Inside a 15 A switch, a copper blade rocks 18° each way on this live post, and all the current passes between them. The blade hangs by two ears, 2.0 mm wide and 0.8 mm thick, whose flat undersides run from 4.5 to 5.35 mm each side of the centre. The rocking axis lies 6.0 mm above the post's seat. The post stands in a moulded well, 5.7 x 10.6 mm, and a central rivet with a 1.9 mm end fastens it from below. A spring presses on the blade with up to 12 N. The post must keep the ears from sliding along the blade's length, for 100,000 operations; 500,000 posts are needed a year.

The blade needs two narrow supports joined by a conductor, which a U of strip gives in one piece. I use 0.6 mm brass from a progressive die, silver plated because the current crosses a lightly loaded moving contact.

The U is 10.3 mm wide outside, so its uprights stand under the flat of the ears. At 5.4 mm long it fills the well with 0.15 mm play all round and cannot turn. The inner bend radius is 0.75 mm, and the 2.0 mm rivet hole is in the middle of the web.

Each upright ends in a saddle with a central ridge. Its flanks fall at 25°, leaving 7° to spare beneath an ear tilted by 18°. Horns 1.0 mm above the ridge stand 2.6 mm apart. A tilted ear reaches about 1.2 mm to each side, so it rocks freely between them but cannot walk off.

The model, in OpenSCAD:

```openscad
// Fulcrum. A U. Each upright has a saddle with a ridge, on which one ear of the blade rocks between two horns.

$fn = 96;

MID_SEAT = 0.7;
FLOOR = 4.1;
WELL_Z = 2.5;
TERMINAL_H = 11.0;
TILT = 18;
BLADE_T = 0.8;
BLADE_KINK = 3.6;
SINK = 1.2;  // of the blade's track below its rocking axis
FULCRUM_T = 0.6;
FULCRUM_L = 5.4;
FULCRUM_W = 10.3;
FULCRUM_R = 0.75;
SADDLE_W = 2.6;
SADDLE_SLOPE = 25;
HORN_H = 1.0;
RIVET_HOLE_D = 2.0;
HEAD_H = 0.7;
BASE_Z = TERMINAL_H - MID_SEAT;
CONTACT_Z = BASE_Z + FLOOR + 2 * HEAD_H;  // underside of the blade's low end
KINK_Z = -BLADE_KINK * sin(TILT) - (SINK + BLADE_T / 2) * cos(TILT);  // from the rocking axis to the corner of that end
RIDGE_Z = CONTACT_Z + BLADE_T / 2 - KINK_Z;  // the blade rocks here
RIDGE_H = RIDGE_Z - BASE_Z - WELL_Z;
SADDLE_FALL = SADDLE_W / 2 * tan(SADDLE_SLOPE);

top = RIDGE_H + HORN_H;
x = SADDLE_W / 2;
eps = 0.01;

// Block along X, centred, with its two lower long edges rounded
module round_bottomed(length, width, height, r) {
    rotate([90, 0, 90])
        linear_extrude(length, center = true)
            hull() {
                for (side = [-1, 1])
                    translate([side * (width / 2 - r), r])
                        circle(r);
                translate([-width / 2, r])
                    square([width, height - r]);
            }
}

module inside() {
    translate([0, 0, FULCRUM_T])
        round_bottomed(FULCRUM_L + 2 * eps, FULCRUM_W - 2 * FULCRUM_T, top, FULCRUM_R);
}

module saddle() {
    rotate([90, 0, 0])
        linear_extrude(2 * FULCRUM_W, center = true)
            polygon([
                [0, RIDGE_H],
                [x, RIDGE_H - SADDLE_FALL],
                [x, top + eps],
                [-x, top + eps],
                [-x, RIDGE_H - SADDLE_FALL]
            ]);
}

module rivet_hole() {
    translate([0, 0, -eps])
        cylinder(d = RIVET_HOLE_D, h = FULCRUM_T + 2 * eps);
}

module fulcrum() {
    difference() {
        round_bottomed(FULCRUM_L, FULCRUM_W, top, FULCRUM_R + FULCRUM_T);
        inside();
        saddle();
        rivet_hole();
    }
}

fulcrum();
```
